Fitters reach behind the front of an outdoor driverless vehicle through a 105 × 90 mm hand hole in its steel end wall, and this cover closes it. It lies on that wall inside an opening in the outer skirt, which is 317 × 146 mm with 4 mm corner radii and 3 mm deep, and should not stand out beyond the skirt apart from its screws; the wall has four M5 threads on a rectangle of 287 × 116 mm, centred in the opening, and the hand hole's middle lies 75 mm toward the vehicle's middle. Rain and splashes hit it, it bears no load, and 20 a year are enough.

With no load to carry, this is a flat cover that only has to stay flat and be easy to remove. I cut it by laser from 2 mm DC01 sheet and paint it. It needs no bends, because the wall behind supports it all round the hand hole.

At 315 × 144 mm it leaves a 1 mm gap to the skirt on every side, enough for paint and for fitting without prying. Its corners have a 3 mm radius to follow the opening. Two millimetres of sheet in a 3 mm deep opening puts its face 1 mm below the skirt, so nothing catches its edge.

Four 5.5 mm holes, 14 mm in from the edges, take the M5 screws. There is no gasket: the cover sheds splashes but doesn't seal, so whatever lies behind it must stand the wet.

The model, in build123d:

```python
"""Service hatch. x runs across the vehicle from its middle, y up from the road, and z out from the wall's face."""

from build123d import *

HATCH_Y, HATCH_Z, HATCH_T = (-410, -95), (52, 196), 2
HATCH_SCREWS = [(y, z) for y in (HATCH_Y[0] + 14, HATCH_Y[1] - 14) for z in (HATCH_Z[0] + 14, HATCH_Z[1] - 14)]
CLEAR = {3: 3.4, 4: 4.5, 5: 5.5, 6: 6.6, 8: 9, 10: 11, 12: 13.5, 14: 15.5, 16: 17.5}
CUT = Mode.SUBTRACT


def rect(u0, v0, u1, v1, r=0, mode=Mode.ADD):
    with Locations(((u0 + u1) / 2, (v0 + v1) / 2)):
        if r:
            RectangleRounded(abs(u1 - u0), abs(v1 - v0), r, mode=mode)
        else:
            Rectangle(abs(u1 - u0), abs(v1 - v0), mode=mode)


def holes(d, points):
    with Locations(*points):
        Circle(d / 2, mode=CUT)


with BuildPart() as piece:
    with BuildSketch():
        rect(HATCH_Y[0], HATCH_Z[0], HATCH_Y[1], HATCH_Z[1], 3)
        holes(CLEAR[5], HATCH_SCREWS)
    extrude(amount=HATCH_T)

result = piece.part
```
